- Hangs a small servo, output downward, above a camera that pans and tilts inside a clear dome.
- Datum: the dome's centre, which the pan axis passes through; distances aft and up.
- Dome: inner radius 42 mm.
- Wall behind: its front face is 41.1 mm aft, with two M3 threads on the centreline, 16 and 23 mm up.
- Servo: case 20 x 8 mm, from 5.5 mm ahead of the pan axis to 14.5 mm behind it. The case reaches from 24.3 to 39.3 mm up. The top faces of its ears lie at 28.8 mm up, with M2 screws 8 mm ahead of the axis and 17 mm behind.
- Moving parts sweep 36.5 mm round the pan axis, up to 21.5 mm high. With the camera tilted up 45 degrees, its lens rises to 26.9 mm high, between 12 and 24 mm from the axis. The camera pans 75 degrees to either side of straight ahead.
- The servo stalls at 0.18 N m and carries about 40 g.
- Dry air; reflections would spoil the picture. 100 a year.

A shelf for the servo and a leg for the wall make a simple angle, so one strip of 5052 is laser-cut and bent once. It is 2.28 mm thick and bent at an inner radius of the same size.

The shelf's underside lies 28.8 mm up, against the servo's ears. The case goes up through a window of 20.4 x 8.4 mm, and M2 threads in the sheet take the ear screws from below, without nuts. The strip is 15 mm wide, which leaves 3.3 mm beside the window. The shelf ends 12 mm ahead of the axis, where its corners are 34 mm from the dome's centre. The lens, tilted up, stays 1.9 mm below the shelf's underside. The aft end of the servo's case and the aft ear screw hang lower than the lens rises, but with 75 degrees of pan to either side it never comes round to them.

The leg runs down to 11.5 mm up, with two 3.4 mm holes. Its front face, at 38.8 mm aft, clears the moving parts by 2.3 mm, room for low screw heads. At stall, one edge of the leg presses on the wall with 0.18 / 0.0075 = 24 N. Black anodising avoids reflections.

The part in build123d (millimetres):

```python
"""Pan bracket. The origin is the dome's centre; x points aft and z down, so places above the centre have a negative z."""

import math
from build123d import *

CLEAR = {2: 2.4, 2.5: 2.9, 3: 3.4, 4: 4.5, 6: 6.6}  # ISO 273 clearance holes
HULL_HALF = 166
SEAT_X = 137
COLLAR_T = 4
PRY_GAP = 2
DOME_SKIRT = 8
FLANGE_X = HULL_HALF + PRY_GAP
DOME_X = FLANGE_X + COLLAR_T + DOME_SKIRT
PLATE_T = 1.9
SHEET_T = 2.28
BULKHEAD_X = SEAT_X + PLATE_T
SERVO_CASE = (20, 8, 15)
SERVO_AXIS_IN = 5.5
SERVO_EAR_Z = 7.5
SERVO_HOLES = (-8, 17)
SERVO_MIDDLE = SERVO_CASE[0] / 2 - SERVO_AXIS_IN
STRAP_W = 15
YOKE_FLOOR = -19
SHELF_TOP, SHELF_TOE = YOKE_FLOOR - SHEET_T - SERVO_EAR_Z, -12
SHELF_BACK, SHELF_LEG_TOP, SHELF_SCREW_ZS = DOME_X - BULKHEAD_X, -11.5, (-23, -16)
ON_BASE = (Align.CENTER, Align.CENTER, Align.MIN)
UNDER_TOP = (Align.CENTER, Align.CENTER, Align.MAX)


def at(origin, z, x=None):
    """A place whose z points along z."""
    return Plane(origin, x_dir=x, z_dir=z).location


def rod(d, z0, z1, mode=Mode.ADD):
    with Locations((0, 0, z0)):
        Cylinder(d / 2, z1 - z0, align=ON_BASE, mode=mode)


def bore(d, z0, z1):
    rod(d, z0, z1, Mode.SUBTRACT)


def angle_section(plane, corner, toe, top, t):
    """Section of a sheet bent square at an inner radius t: inner corner (u, v), one leg to u = toe, the other to v = top."""
    u, v = corner
    outer = (u + math.copysign(t, u - toe), v + math.copysign(t, v - top))
    with BuildSketch(plane) as section:
        with BuildLine():
            FilletPolyline((toe, v), corner, (u, top), radius=t)
            FilletPolyline((toe, outer[1]), outer, (outer[0], top), radius=2 * t)
            Line((toe, v), (toe, outer[1]))
            Line((u, top), (outer[0], top))
        make_face()
    return section.sketch


SERVO_WINDOW = (SERVO_CASE[0] + 0.4, SERVO_CASE[1] + 0.4)
PAN_SERVO = at((0, 0, YOKE_FLOOR - SHEET_T), (0, 0, 1), (1, 0, 0))


def servo_seat(place):
    """Window and tapped holes in the sheet that a servo's ears lie on."""
    with Locations(place * Pos(SERVO_MIDDLE, 0, -SERVO_EAR_Z)):
        Box(*SERVO_WINDOW, SHEET_T, align=UNDER_TOP, mode=Mode.SUBTRACT)
    with Locations([place * Pos(x, 0, -SERVO_EAR_Z) for x in SERVO_HOLES]):
        bore(2, -SHEET_T, 0)


with BuildPart() as bracket:
    extrude(angle_section(Plane.XZ, (SHELF_BACK - SHEET_T, SHELF_TOP), SHELF_TOE, SHELF_LEG_TOP, SHEET_T), STRAP_W / 2, both=True)
    servo_seat(PAN_SERVO)
    with Locations([at((SHELF_BACK, 0, z), (1, 0, 0)) for z in SHELF_SCREW_ZS]):
        bore(CLEAR[3], -SHEET_T, 0)

result = bracket.part
```
